Four of these wheels carry and guide a small carriage along an aluminium beam, dry, in light workshop dust. The beam's side face has a 90° vee groove, 9.2 mm wide at the face, that narrows to a 6.2 mm throat at 1.5 mm depth. The wheel's axis stands 10.25 mm outside that face, parallel to it and square to the groove, and the wheel should press into the vee by 0.05 mm. The two wheels on one side of the beam sit on eccentric spacers, which are turned to set that press. Each wheel turns on two sealed 625-2RS bearings (5 x 16 x 5 mm, the seals 0.3 mm below the rings' faces) with a shim, 10 mm across and 1 mm thick, between their inner rings; an M5 screw clamps the stack. A badly placed load can put 20 N on one wheel, at 250 mm/s. The yearly need is 2,000.

Running dry on aluminium calls for a plastic that slides well and holds a bearing, so the wheel is acetal. At 2,000 a year I turn it from rod. A mould would have to be paid for, and the bearing seats need a closer size than a thick moulding gives easily.

The wheel is 23.9 mm across and 10.2 mm wide, with 45° flanks and a 5.9 mm flat rim. The rim then reaches 1.7 mm into the groove and clears the throat by 0.15 mm on each side, so only the flanks touch, with the 0.05 mm of press asked for. The bearings, once pressed in, swell the tread by about 0.03 mm in radius; the eccentric spacers take that up when the press is set.

Each seat is 15.92 mm for a 16 mm bearing, a press of 0.5%. Between the seats stands a rib exactly as thick as the shim, 1 mm. Both bearings are pressed home on it, and the screw's clamp goes through the inner rings and the shim without loading the balls. The rib's bore is 10.6 mm, which keeps the loose shim within 0.3 mm of the axis, where the screw's tip can find it.

The model, in CadQuery:

```python
"""V wheel."""

import cadquery as cq

BEARING_D = 16
SHIM_D = 10
SHIM_T = 1
SEAT_D = BEARING_D - 0.08  # a press fit in acetal, 0.5% of strain
RIB_BORE = SHIM_D + 0.6  # keeps the shim within 0.3 of the axis, where the screw's tip finds it; the bearings' seals are sunk, so the rib clears them
SEAT_LEAD = 0.4
WHEEL_D = 23.9
WHEEL_W = 10.2
WHEEL_FLAT = 5.9
WHEEL_RIB = (SHIM_T / 2, -SHIM_T / 2)  # its faces, from the wheel's middle


def shell(tread, rib):
    """A wheel, turned from the upper half of its tread (radius, z) and two bearing seats that end on the rib's faces."""
    face = tread[-1][1]
    half = [*tread, (SEAT_D / 2 + SEAT_LEAD, face), (SEAT_D / 2, face - SEAT_LEAD)]
    upper, lower = [[*[(r, way * z) for r, z in half], (SEAT_D / 2, floor), (RIB_BORE / 2, floor)]
                    for way, floor in zip((1, -1), rib)]
    return (
        cq.Workplane("XZ")
        .polyline([*upper, *lower[::-1]])
        .close()
        .revolve(360, (0, 0, 0), (0, 1, 0))
    )


flank = (WHEEL_W - WHEEL_FLAT) / 2

result = shell([(WHEEL_D / 2, WHEEL_FLAT / 2), (WHEEL_D / 2 - flank, WHEEL_W / 2)], WHEEL_RIB)
```
